This shaft turns the three isolating blades of a 40.5 kV switch by hand, through 90°. Distances run rearward from the middle of the first phase; angles are anticlockwise from horizontal, seen from the front.

- Four plain bushes, bore 25, 20 long, start at -379.3, -249.8, 490.2 and 1,024.8. The second must also hold the shaft endways.
- Blade cranks, bored 25, sit at 0, 440 and 880 on 8 mm cross pins at 138°.
- A spring crank at -344.5 has an 8 mm pin at 114°, a signal cam at -258.1 a 6 mm pin at 0°.
- An interlock disc, 6.35 thick with a 19.1 hexagon bore, has its rear face at -382.7.
- The operator's socket, for a 19 hexagon, comes from the front with up to 130 N m. A shutter slides past at -410.8.

Indoor air. We need 500 a year.

Everything slides on from the ends, so the shaft keeps one diameter, ground to 24.95 for the 25 bushes, over most of its 1,456 length. C45 is enough. In torsion the weakest place is the disc's clip groove, 18.9 across: 16 x 130,000 / (π x 18.9³) = 98 MPa.

The front end is milled to a 19 hexagon from -382.7 to -409. It drives the disc and takes the socket, and the round shaft behind it is the disc's shoulder. It ends 1.8 short of the shutter.

Two circlip grooves, 23.9 across, lie on either side of the second bush and hold the shaft endways there only, so the other three bushes needn't agree in length.

The cross holes are drilled at the given angles in one setting, because they fix how the three phases line up. With the torque shared between them the shaft winds up by about 2°. Zinc plating suits the indoor air.

CAD program (CadQuery, mm):

```python
"""Disconnector shaft. The handle's socket goes on a hexagon of 19.

z = 0 is the rear end, 1,047 behind the middle of the first phase, and z runs forward; y is the brief's distance.
"""

from math import cos, radians, sin, sqrt
import cadquery as cq

T3 = 3.04
T5 = 4.76
T6 = 6.35
T13 = 12.7
RUN = 0.05
FLOAT = 0.2
PITCH = 440
PHASES = [k * PITCH for k in range(3)]
FRAME_FRONT = -245
END_FACE = FRAME_FRONT - T5
HOUSING_LONG = 20
ISO_SWING = 90
SHAFT_D = 25
SHAFT_GROOVE = 23.9
CROSS_PIN = 8
LIGHT_PIN = 6
HAND_ENDS = (1047, -409)
HANDLE_HEX = 19
CIRCLIP_T = 1.2
SHAFT_CLIP_YS = [END_FACE - FLOAT, END_FACE + HOUSING_LONG + FLOAT + CIRCLIP_T]
ISO_CRANK_ANGLE = 48
PILLAR_LONG = 60
BACK_Y = END_FACE - PILLAR_LONG
BAY_BACK = BACK_Y - T5
BAY_FRONT = BAY_BACK - PILLAR_LONG
BAY_MID = (BAY_BACK + BAY_FRONT) / 2
FACE_Y = BAY_FRONT - T5
TOGGLE_ANGLE = 69 - ISO_SWING / 2  # the spring's far end lies at 69 degrees from the shaft; its crank starts half a swing before that
DISC_Y = FACE_Y - T3 - 2 * FLOAT
DISC_CLIP = (18.9, 37, 1.75)  # groove, outside and thickness of DIN 6799 19, which goes on from the side
DISC_FACE = DISC_Y - T6
SIGNAL_Y = END_FACE - 2
SIGNAL_LOBE = -ISO_SWING

REAR, NOSE = HAND_ENDS

# (y, diameter, clip thickness)
GROOVES = [(y, SHAFT_GROOVE, CIRCLIP_T) for y in SHAFT_CLIP_YS] + [(DISC_FACE, DISC_CLIP[0], DISC_CLIP[2])]

# cross holes: (y, angle, diameter)
CRANKS = [
    *[(y, ISO_CRANK_ANGLE, CROSS_PIN) for y in PHASES],
    (BAY_MID, TOGGLE_ANGLE, CROSS_PIN),
    (SIGNAL_Y - T13 / 2, SIGNAL_LOBE, LIGHT_PIN),
]

# Ground shaft from its rear end, with the hexagon at its nose
shaft = (
    cq.Workplane("XY")
    .circle((SHAFT_D - RUN) / 2)
    .extrude(REAR - DISC_Y)
    .faces("<Z")
    .chamfer(1)
    .faces(">Z")
    .workplane()
    .polygon(6, 2 * HANDLE_HEX / sqrt(3))
    .extrude(DISC_Y - NOSE)
)

# Circlip grooves
for y, root, thick in GROOVES:
    ring = (
        cq.Workplane("XY", origin=(0, 0, REAR - y - RUN))
        .circle(SHAFT_D / 2 + 1)
        .circle(root / 2)
        .extrude(thick + 2 * RUN)
    )
    shaft = shaft.cut(ring)

# A cross hole for each crank
for y, angle, pin in CRANKS:
    across = (cos(radians(angle + 90)), sin(radians(angle + 90)), 0)
    hole = (
        cq.Workplane(cq.Plane(origin=(0, 0, REAR - y), xDir=(0, 0, 1), normal=across))
        .circle(pin / 2)
        .extrude(SHAFT_D, both=True)
    )
    shaft = shaft.cut(hole)

result = shaft
```
